Needed: a cover for the small circuit board on top of a toy robot's battery lid, 100,000 a year. Children take it off and put it back with a screwdriver.

Datum: the lid's top face is z = 0. The screw boss is at x = 0, and x runs to the rear.

- The boss has its seat at z = 10.5 and takes a flanged 2.6 mm screw. It hangs from the roof of a hump 41 mm wide and 12 mm high that ends at x = 3. The seat is the floor of a groove in the hump's top, 9 mm wide and 1.5 mm deep, with a round end at x = -4.5 and open to the rear.
- The lid is 1.8 mm thick. Its window runs from x = 3.5 to 93.2 and is 37.6 mm wide; the rear corners are cut off by 4.2 mm.
- Five upright plugs, each 2.54 × 5.08 mm, stand at x = 48.4 and every 3.6 mm after that, on the centreline. They are plugged in with the cover on.
- A cable plug 20.9 mm wide, its top at z = 9.7, leaves to the rear and ends at x = 99.6. Fingers must be able to grip it.
- Apart from the five plugs and their pins, the tallest part on the board reaches z = 10.1.

One screw and no loose hardware suits children, so the rear end is held by two hooks. They reach 1.2 mm under the edge of the lid's window. The cover goes in tilted, hooks first, and swings down until its front tongue lies on the boss.

It is an ABS injection moulding with 1.5 mm walls and 1° of draft. The top is at z = 12, flush with the hump, so the ceiling at 10.5 clears the tallest part by 0.4 mm. The cover ends at x = 93, which leaves 6.6 mm of the cable plug outside for the fingers. The opening for that plug is 23.2 mm wide at its foot. The 1.4 mm chamfer along the rear top edge stops at either side of this opening, so that the lip over it keeps the ceiling's full 1.5 mm. A chamfer right across would leave only 0.1 mm there, a sharp edge just where fingers reach for the plug.

A slot of 18.4 × 6.8 mm lets the five upright plugs through with 0.7 mm or more all round. The front is left open against the hump, so the core can form the inside in one pull. Two round towers with moulded screw heads and three ribs over each shoulder finish the top. The ribs are 3 mm wide, twice the wall, so solid ones would show sink marks and slow the cooling. Each is therefore cored from the inside with a slot 1 mm wide at its foot, which leaves about 1 mm of plastic round it.

The part in FreeCAD (millimetres):

```python
"""Board cover. The brief's datum, on the lid's top face at the screw boss, is at x = 62, z = 45 here."""

import math
import FreeCAD as App
import Part
from FreeCAD import Vector

DRAFT = 1  # degrees; the ribs have DRAFT too
WALL, THIN = 1.8, 1.5
CLEAR = 2.8
TABLE_Z = 45
HUMP_END, COVER_END, COVER_W, COVER_TOP, COVER_R = 65, 155, 41, 57, 8
COVER_SCREW_X, COVER_RIB_XS = 62, (98, 104, 110)
TOWER_X, TOWER_Y, TOWER_D, TOWER_TOP = 134, 13.5, 18, 63.5
HEADER_XS = [110.4 + 3.6 * k for k in range(5)]


def both_sides(*places):
    return [(x, side * y) for x, y in places for side in (1, -1)]


TOWERS = both_sides((TOWER_X, TOWER_Y))
COVER_RIBS = both_sides(*[(x, COVER_W / 2 - 1.6) for x in COVER_RIB_XS])


def area(x0, x1, y0, y1, radius, z, inset=0):
    """A rectangle between limits, with the two corners at x1 rounded if there is a radius."""
    x0, x1, y0, y1 = x0 + inset, x1 - inset, y0 + inset, y1 - inset
    if not radius:
        return Part.makePolygon([Vector(x0, y0, z), Vector(x1, y0, z), Vector(x1, y1, z),
                                 Vector(x0, y1, z), Vector(x0, y0, z)])
    r = radius - inset
    xc, yc0, yc1 = x1 - r, y0 + r, y1 - r
    d = r * math.sqrt(0.5)
    a, b = Vector(x0, y0, z), Vector(xc, y0, z)
    c, e = Vector(x1, yc0, z), Vector(x1, yc1, z)
    f, g = Vector(xc, y1, z), Vector(x0, y1, z)
    return Part.Wire([
        Part.LineSegment(a, b).toShape(),
        Part.Arc(b, Vector(xc + d, yc0 - d, z), c).toShape(),
        Part.LineSegment(c, e).toShape(),
        Part.Arc(e, Vector(xc + d, yc1 + d, z), f).toShape(),
        Part.LineSegment(f, g).toShape(),
        Part.LineSegment(g, a).toShape(),
    ])


def slot(x, y, length, width, z, inset=0):
    """A slot outline along y, length overall."""
    r = width / 2 - inset
    h = (length - width) / 2
    a, b = Vector(x + r, y - h, z), Vector(x + r, y + h, z)
    c, d = Vector(x - r, y + h, z), Vector(x - r, y - h, z)
    return Part.Wire([
        Part.LineSegment(a, b).toShape(),
        Part.Arc(b, Vector(x, y + h + r, z), c).toShape(),
        Part.LineSegment(c, d).toShape(),
        Part.Arc(d, Vector(x, y - h - r, z), a).toShape(),
    ])


def drafted(outline, sizes, top):
    """A solid from TABLE_Z up to top, with every side leaning in by the draft."""
    lean = (top - TABLE_Z) * math.tan(math.radians(DRAFT))
    return Part.makeLoft([outline(*sizes, TABLE_Z), outline(*sizes, top, lean)], True, True)


def boss(places, d, start, end, angle=DRAFT):
    """Round bosses or cored holes, d across at start and narrowing toward end."""
    small = d / 2 - (end - start) * math.tan(math.radians(angle))
    return [Part.makeCone(d / 2, small, end - start, Vector(x, y, start)) for x, y in places]


def block(x0, x1, y0, y1, z0, z1):
    return Part.makeBox(abs(x1 - x0), abs(y1 - y0), abs(z1 - z0),
                        Vector(min(x0, x1), min(y0, y1), min(z0, z1)))


def top_edges(shape, z):
    return [e for e in shape.Edges if e.CenterOfMass.z > z - 0.01]


GATE_HALF, GATE_TOP = 11.6, COVER_TOP - THIN  # the opening that the cable plug stands out of
HOOK_FROM, HOOK_TO, HOOK_TOP = GATE_HALF + 0.1, GATE_HALF + 2.7, TABLE_Z - WALL - 0.1


def cover_outline(inset=0.0):
    """Limits and corner radius of the cover."""
    return (HUMP_END + 0.1 - 2 * inset, COVER_END - inset,
            inset - COVER_W / 2, COVER_W / 2 - inset, COVER_R - inset)


def make_board_cover():
    part = drafted(area, cover_outline(), COVER_TOP)
    part = part.makeChamfer(1.4, [e for e in top_edges(part, COVER_TOP) if e.CenterOfMass.x > HUMP_END + 1])

    # fills the chamfer over the plug's opening, where the lip needs the full ceiling
    fill = drafted(area, (COVER_END - 3, COVER_END, -GATE_HALF - 0.4, GATE_HALF + 0.4, 0), COVER_TOP)
    part = part.fuse(fill).removeSplitter()

    ribs = []  # three rounded ribs over each shoulder
    for x, y in COVER_RIBS:
        rib = drafted(slot, (x, y, 9, 3), COVER_TOP + 2)
        ribs.append(rib.makeFillet(1, top_edges(rib, COVER_TOP + 2)))
    towers = boss(TOWERS, TOWER_D, TABLE_Z, TOWER_TOP - 1)
    towers += boss(TOWERS, TOWER_D - 0.7, TOWER_TOP - 1, TOWER_TOP, angle=45)
    part = part.fuse(ribs + towers).removeSplitter()

    part = part.cut(drafted(area, cover_outline(THIN), COVER_TOP - THIN))
    # slots that core the ribs, with 1 mm of plastic left round them
    part = part.cut([drafted(slot, (x, y, 7, 1), COVER_TOP + 1) for x, y in COVER_RIBS])
    part = part.cut(boss(TOWERS, TOWER_D - 3, TABLE_Z, TOWER_TOP - 2))

    # moulded slotted screw heads
    head = Part.makeCylinder(11 / 2, 0.6).cut(Part.makeCylinder(9 / 2, 0.6))
    head = head.fuse(block(-5, 5, -0.7, 0.7, 0, 0.6)).removeSplitter()
    head = head.rotated(Vector(0, 0, 0), Vector(0, 0, 1), 45)
    for x, y in TOWERS:
        part = part.cut(head.translated(Vector(x, y, TOWER_TOP - 0.6)))

    # tongue for the screw
    tongue = slot(COVER_SCREW_X + 3, 0, 6 + 8.6, 8.6, COVER_TOP - THIN)
    tongue = tongue.rotated(Vector(COVER_SCREW_X + 3, 0, 0), Vector(0, 0, 1), 90)
    tongue = Part.Face(tongue).extrude(Vector(0, 0, THIN))
    tongue = tongue.cut(Part.makeCylinder(CLEAR / 2, THIN + 2, Vector(COVER_SCREW_X, 0, COVER_TOP - THIN - 1)))
    part = part.fuse(tongue).removeSplitter()

    part = part.cut(block(HEADER_XS[0] - 2, HEADER_XS[-1] + 2, -3.4, 3.4, COVER_TOP - 2, COVER_TOP + 1))
    part = part.cut(drafted(area, (COVER_END - 3, COVER_END + 1, -GATE_HALF, GATE_HALF, 0), GATE_TOP))

    hooks = []  # hooks that reach under the battery lid
    for side in (1, -1):
        stem = block(COVER_END - THIN, COVER_END, side * HOOK_FROM, side * HOOK_TO, TABLE_Z, HOOK_TOP - 1.1)
        toe = block(COVER_END - 1, COVER_END + 1.4, side * HOOK_FROM, side * HOOK_TO, HOOK_TOP, HOOK_TOP - 1.1)
        hooks.append(stem.fuse(toe).removeSplitter())
    return part.fuse(hooks).removeSplitter()


result = make_board_cover()
Part.show(result)
```
